After filling, air has to be let out at the top of the tap changer's oil space. Please design the fitting for that in the cover.

Taking the boss's machined top as zero: the boss is 30 across, threaded M16 × 1.5 right through, and the cover's inner face is 17 below. A copper ring, 16 × 22 × 1.5, seals your part on the boss. The outlet is closed by a standard M8 × 12 hexagon bolt on its own copper ring, 8 × 12 × 1, which the fitter slackens to bleed. No air may stay trapped round the fitting's lower end. It must hold 0.8 bar of oil at 100 °C, outdoors, and come out with an ordinary spanner. One per unit, 300 a year.

I turn it from 22 mm hexagon brass. Brass cuts fast and doesn't seize in the aluminium cover; nickel plating protects it outdoors.

The bar's own flats, left 12 high, take the spanner. They are as wide as the copper ring below, so the ring is pressed over nearly its whole face. Above them the body is a plain 20 mm cylinder, 30 high in all.

The M16 thread is 14 long. With the ring's 1.5 in between, its end stops 12.5 below the boss's top, or 4.5 short of the cover's inner face. Air can therefore rise into the hole and out, where a longer thread would hang down and hold a pocket round itself.

A 5 mm way runs right through. The top has an M8 thread 13 deep, so the closing bolt, with 11 mm below its ring, seals before it bottoms.

The part in build123d (millimetres):

```python
"""Bleeder. z = 0 is the hexagon's underside, which lies on the copper ring, 1.5 above the boss's top."""

import math
from build123d import *

COARSE, FINE = {4: 0.7, 5: 0.8, 6: 1, 8: 1.25, 10: 1.5, 12: 1.75}, 1.5  # thread pitches
TAP_DRILL = {4: 3.3, 5: 4.2, 6: 5, 8: 6.8, 10: 8.5, 12: 10.2}
BLEEDER_H = 30
BLEEDER_FLATS = 22
BLEEDER_HEX = 12
BLEEDER_D = 20
PLUG_D, BLEEDER_L, BLEEDER_BORE, VENT_TAP = 16, 14, 5, (8, 13)  # the lower thread and its length, the way's bore, and the closing bolt's thread with its depth
DOWN = (Align.CENTER, Align.CENTER, Align.MAX)


def at_z(z, az=0):
    return Pos(0, 0, z) * Rot(0, 0, az)


def outline(points, plane=Plane.XY):
    """A closed sketch; a third number rounds that corner."""
    with BuildSketch(plane) as flat:
        with BuildLine():
            Polyline(*[p[:2] for p in points], close=True)
        make_face()
        for radius in sorted({p[2] for p in points if len(p) > 2}):
            corners = flat.vertices()
            fillet([min(corners, key=lambda v: math.dist((v.X, v.Y), p[:2])) for p in points if p[2:] == (radius,)], radius)
    return flat.sketch


def section(*points):
    """Half a section as (radius, height), to be revolved about z."""
    return outline(points, Plane.XZ)


def holes(places, diameter, depth):
    with Locations(*places):
        Cylinder(diameter / 2, depth, align=DOWN, mode=Mode.SUBTRACT)


def tapped_holes(places, d, depth, spare=3, pitch=None):
    """Blind threads; the core hole goes some pitches on, to the drill's point."""
    core, end = (d - pitch if pitch else TAP_DRILL[d]) / 2, -depth - spare * (pitch or COARSE[d])
    with BuildPart(mode=Mode.PRIVATE) as hole:
        revolve(section((0, 0), (d / 2, 0), (d / 2, -depth), (core, -depth), (core, end), (0, end - 0.6 * core)), Axis.Z)
    with Locations(*places):
        add(hole.part, mode=Mode.SUBTRACT)


def stud_end(d, shoulder, length, pitch=None):
    """A threaded end as (radius, height), from the relief at its shoulder to the chamfer at its tip; a negative length points down."""
    pitch = pitch or COARSE[d]
    root = d / 2 - 0.75 * pitch
    steps = ((root, 0), (root, 1.6 * pitch), (d / 2, 2.35 * pitch), (d / 2, abs(length) - 0.75 * pitch), (root, abs(length)))
    return [(r, shoulder + math.copysign(z, length)) for r, z in steps]


def hexagon(flats, z0, z1, mode=Mode.ADD):
    with BuildSketch(Plane.XY.offset(z0)) as flat:
        RegularPolygon(flats / 2, 6, major_radius=False)
    extrude(flat.sketch, z1 - z0, mode=mode)


with BuildPart() as p:
    hexagon(BLEEDER_FLATS, 0, BLEEDER_HEX)
    revolve(section((0, -BLEEDER_L), *stud_end(PLUG_D, 0, -BLEEDER_L, FINE)[::-1], (BLEEDER_D / 2, 0), (BLEEDER_D / 2, BLEEDER_H, 1), (0, BLEEDER_H)), Axis.Z)
    tapped_holes([at_z(BLEEDER_H)], *VENT_TAP)
    holes([at_z(BLEEDER_H)], BLEEDER_BORE, BLEEDER_H + BLEEDER_L)

result = p.part
```
